A motor coil's wire end has to reach a circuit board through a small metal terminal set in plastic. Heights count from the plastic's seat face.
- The plastic is moulded round the terminal's foot. It is 5 mm deep there and 3.4 mm wide.
- One end of 0.65 mm copper wire is wound round the terminal just above the seat and soldered. It must not lie on the plastic.
- The board's underside is at 2.5 mm. It is 1.6 mm thick, has a 1.4 mm hole, and is soldered on top.
- Current 4.6 A continuous, 19 A peak.
- The pull of winding must not draw the terminal out.
- 240,000 a year.

At 240,000 a year this is a heading job: brass wire, cut and upset in one blow, then tinned for solder. A diameter of 1.2 mm passes the 1.4 mm hole with 0.1 mm all round and carries 4.6 A at 4.1 A/mm².

The pin is 8.1 mm long. Its foot goes 3.2 mm into the plastic, which leaves 1.8 mm below it, and is knurled against pull. The top ends at 4.9 mm, 0.8 mm above the board, for a solder cone.

A collar 2 mm across and 0.4 mm thick sits on the seat and keeps the wire's wrap off the plastic. It takes about 1.1 mm of wire to form, less than one diameter, so it upsets in a single blow without buckling. Both ends are chamfered, and the upper one finds the board's hole more easily.

CAD program (CadQuery, mm):

```python
"""Terminal pin. Its foot is moulded into the plastic. The foot's knurl is not drawn here, and must be called up on the drawing."""

import cadquery as cq

PIN_D = 1.2
PIN_L = 8.1
PIN_SUNK = 3.2
COLLAR_D = 2
COLLAR_T = 0.4

# Corners (radius, z), to be revolved about z.
PIN_PROFILE = [(0, -PIN_SUNK), (PIN_D / 2 - 0.2, -PIN_SUNK), (PIN_D / 2, 0.3 - PIN_SUNK), (PIN_D / 2, 0), (COLLAR_D / 2, 0), (COLLAR_D / 2, COLLAR_T),
               (PIN_D / 2, COLLAR_T), (PIN_D / 2, PIN_L - PIN_SUNK - 0.2), (PIN_D / 2 - 0.2, PIN_L - PIN_SUNK), (0, PIN_L - PIN_SUNK)]

result = cq.Workplane("XZ").polyline(PIN_PROFILE).close().revolve(360, (0, 0, 0), (0, 1, 0))
```
